- Job: keep dust, silicone threads and fingers off the rails and belt of a robot's cross axis.
- Datum: the plane of two column faces, midway between them. The faces run from 300 to 331 mm to each side; nothing supports the cover in between.
- Tapped M3 holes in the faces: 324 mm to each side, 15 mm above and below the middle.
- A carriage passes along the whole opening. Its body runs 0.8 mm behind the plane, its arms pass 38.5 mm above and below the middle, and a housing runs 21 mm in front.
- Load: own weight and a touch of 10 N.
- It is the most visible face of the machine; 300 a year.

The cover spans 648 mm between its screws with a carriage 0.8 mm behind it, so it needs depth without weight. A bowed 6063-T6 extrusion gives that, sawn to 658 mm and anodised.

It is 75 mm high, which leaves 1 mm to each arm. The skin is 2 mm thick and rises from 6 mm at the edges to 11 mm in the middle. Two full-depth ribs, 7 mm wide, run along the screw lines; they stiffen the span and back up the screws.

With about 2,500 mm⁴, a 10 N touch in the middle bends it 10 x 648³ / (48 x 70,000 x 2,500) = 0.3 mm. A push of about 25 N would reach the carriage, which is the price of the narrow gap.

The screws get flat seats milled into the bow, 9.6 mm above the back. Both ends are 2 mm short of the columns' outer faces and chamfered along the bow.

CAD program (CadQuery, mm):

```python
"""Cover of the cross axis, lying on its back: z = 0 is the plane of the column faces, z points to the front and y up."""

import cadquery as cq

CLEAR = {3: 3.4, 4: 4.5, 5: 5.5, 6: 6.6, 8: 9}
COUNTERBORE = {3: 6, 4: 8, 5: 10, 6: 12}
EDGE_BREAK, DIE_CORNER = 0.25, 0.5  # edges that a hand meets: chamfer where they are cut, radius where they are extruded


def pair(half, middle=0):
    return [middle - half, middle + half]


X_COVER_L, X_COVER_W, X_COVER_EDGE, X_COVER_CROWN, COVER_RIBS = 658, 75, 6, 11, pair(15)
X_COVER_R = (X_COVER_W**2 / 4 + (X_COVER_CROWN - X_COVER_EDGE)**2) / (2 * (X_COVER_CROWN - X_COVER_EDGE))
X_COVER_SCREWS = [(x, y) for x in pair(324) for y in COVER_RIBS]


def bowed_cover(length, width, edge, crown):
    """A bowed cover with a lip at each edge and two ribs for its screws."""
    end = cq.Workplane("YZ", origin=(-length / 2, 0, 0))
    ribs = end.pushPoints([(y, crown / 2) for y in COVER_RIBS]).rect(7, crown).extrude(length)
    hollow = (
        end.moveTo(2 - width / 2, edge - 1.6)
        .threePointArc((0, crown - 2), (width / 2 - 2, edge - 1.6))
        .lineTo(width / 2 - 2, 0)
        .lineTo(2 - width / 2, 0)
        .close()
        .extrude(length)
        .cut(ribs)
    )
    return (
        end.moveTo(-width / 2, edge)
        .threePointArc((0, crown), (width / 2, edge))
        .lineTo(width / 2, 0)
        .lineTo(-width / 2, 0)
        .close()
        .extrude(length)
        .edges("|X").edges(">Z").fillet(1.5)
        .cut(hollow)
        .edges("|X").edges("<Z").fillet(DIE_CORNER)
    )


cover = (
    bowed_cover(X_COVER_L, X_COVER_W, X_COVER_EDGE, X_COVER_CROWN)
    .copyWorkplane(cq.Workplane("XY", origin=(0, 0, X_COVER_CROWN)))
    .pushPoints(X_COVER_SCREWS)
    .cboreHole(CLEAR[3], COUNTERBORE[3], 1.4)
)

axis_z = X_COVER_CROWN - X_COVER_R
sawn_edges = (
    cq.Workplane("XZ")
    .pushPoints([(x, X_COVER_CROWN) for x in pair(X_COVER_L / 2)])
    .polygon(4, 2 * EDGE_BREAK)
    .revolve(360, (0, axis_z, 0), (1, axis_z, 0))
)

result = cover.cut(sawn_edges)
```
